Please design the upright that carries a camera disc above a small soccer robot. Take the top of the robot's floor plate as zero.

The floor plate is 2.28 mm thick, with a 4.5 mm hole at the centre, reached from below. The deck lies from 40 to 42.3 mm and can be bored to suit the upright. The disc is 3 mm thick, has a countersunk 4.5 mm hole, and its underside should sit 235 to 245 mm up.

In a collision the camera pushes sideways with 30 N at the disc. The robot is used indoors, and 100 are built a year.

30 N acting 200 mm above the deck is 6 N m, and the rod is most strained where it leaves the deck. A 6 mm rod would see 283 MPa there, past the yield of 6061-T6. At 9 mm it is 84 MPa, which leaves something for harder knocks.

The rod runs through the deck down to the floor plate, so the two plates hold it as a pair 40 mm apart and no joint carries the bending.

It is bright 9 mm bar, used at its drawn diameter. The lathe only faces it to 239.3 mm, chamfers the ends by 0.3 mm, and drills and taps M4 at both. The threads are 12 mm deep in 16 mm holes, so the lower hole ends well below the deck, and the section that takes the bending is solid.

The model, in FreeCAD:

```python
"""Mast."""

import FreeCAD as App
import Part
from FreeCAD import Vector

SHEET = 2.28  # plates and brackets
M4 = 4
M4_TAP_DRILL = 3.3
WHEEL_D = 60
AXLE_Z = WHEEL_D / 2
STANDOFF_L = 40
AXLE_UP = STANDOFF_L / 2  # the motors lie midway between the plates
BAY_FLOOR = AXLE_Z - AXLE_UP
BAY_ROOF = BAY_FLOOR + STANDOFF_L
DECK = BAY_ROOF + SHEET
MAST_D, MAST_H, MAST_CHAMFER = 9, 197, 0.3
MAST_L = DECK - BAY_FLOOR + MAST_H  # it passes through the deck and stands on the lower plate: no joint carries its bending
MAST_THREAD, MAST_DRILL_DEPTH = 12, 16  # M4 at both ends

mast = Part.makeCylinder(MAST_D / 2, MAST_L)
mast = mast.makeChamfer(MAST_CHAMFER, [e for e in mast.Edges if isinstance(e.Curve, Part.Circle)])

hole = Part.makeCylinder(M4 / 2, MAST_THREAD).multiFuse([
    Part.makeCone(M4 / 2 + MAST_CHAMFER, M4 / 2, MAST_CHAMFER),
    Part.makeCylinder(M4_TAP_DRILL / 2, MAST_DRILL_DEPTH),
])
mast = mast.cut(hole)
mast = mast.cut(hole.mirror(Vector(0, 0, MAST_L / 2), Vector(0, 0, 1)))

result = mast.removeSplitter()
Part.show(result)
```
